A robot arm's base axis needs a fixed end stop. A lug on the turning part strikes it from either side.

Datum: the turning axis, and the underside of the base.
- Seat: a flat, upright face on the cast aluminium base, 88 mm from the axis. It reaches up to 129 mm, where it is 62 mm wide, and widens slightly downward. The wall behind it is about 18 mm thick.
- The lug sweeps heights from 135 to 156 mm, out to a radius of 108 mm. Its root passes at 85.5 mm.
- It must stop at planes 9 mm to each side of the middle. A polyurethane pad goes on each side: 20 mm radially, 18 mm high and 3 mm thick, centred 147.5 mm up and 98 mm out.
- Load: 990 Nm about the axis, from either side, without lasting bend or slip.
- 12 a year, indoors.

At 98 mm, 990 Nm is a blow of 10.1 kN, so this is a strength part. I cut it by laser from 20 mm 42CrMo4 plate: a foot with a nose standing up into the lug's path.

The nose is 12 mm wide, which with two 3 mm pads puts the contacts at ±9 mm. It is 20 mm deep, like the pads. Fillets of 8 mm join it to the foot. The worst section lies just inside them, at about 240 MPa, which this steel bears when quenched and tempered.

The foot is 56 by 54 mm. Four M8 screws clamp it and two 10 mm dowels, 36 mm apart, take the shear. Without friction the upper one carries 10.1 × 63.5 / 36 = 17.8 kN, or 227 MPa. Both must share the blow, so neither gets a slot. Their holes are reamed through dog and base together, which makes the two a matched pair.

A plain dog couldn't be mounted, so six holes go right through the foot: four of 9 mm for the screws, 18 mm to each side of the foot's middle and 16 mm above and below it, and two reamed to 10 mm for the dowels, on the middle line and 18 mm above and below the foot's middle.

The part in CadQuery (millimetres):

```python
"""Stop dog. Drawn on its seat, with y up and z away from the turning axis.
The origin is the middle of the foot's back, 102 above the base's underside and 88 from the axis."""

import cadquery as cq

STOP_H, STOP_NOSE, STOP_BUFFER = 147.5, (12, 20), (20, 18, 3)  # height of the pads' middle above the base's underside; the dog's nose, wide and thick; the pad on each side of it
DOG_FOOT = (56, 54)
DOG_SCREWS, DOG_DOWELS = (36, 32), 36  # the screws' pitch across and up, and the dowels' pitch up
DOG_Z = 102

h, half, top = DOG_FOOT[1] / 2, STOP_NOSE[0] / 2, STOP_H + STOP_BUFFER[1] / 2 - DOG_Z

foot = cq.Workplane("XY").rect(*DOG_FOOT).extrude(STOP_NOSE[1]).edges("|Z").fillet(5)
nose = cq.Workplane("XY").center(0, top / 2).rect(STOP_NOSE[0], top).extrude(STOP_NOSE[1])

part = foot.union(nose)
part = (
    part.edges("|Z")
    .edges(cq.selectors.BoxSelector((-half - 1, h - 1, -1), (half + 1, h + 1, STOP_NOSE[1] + 1)))
    .fillet(8)
)
part = part.edges("|Z and >Y").fillet(1)

result = (
    part.faces(">Z")
    .workplane(origin=(0, 0, 0))
    .rarray(DOG_SCREWS[0], DOG_SCREWS[1], 2, 2)
    .hole(9)  # for the M8 screws
    .faces(">Z")
    .workplane(origin=(0, 0, 0))
    .pushPoints([(0, -DOG_DOWELS / 2), (0, DOG_DOWELS / 2)])
    .hole(10)  # for the dowels; reamed through dog and base together
)
```
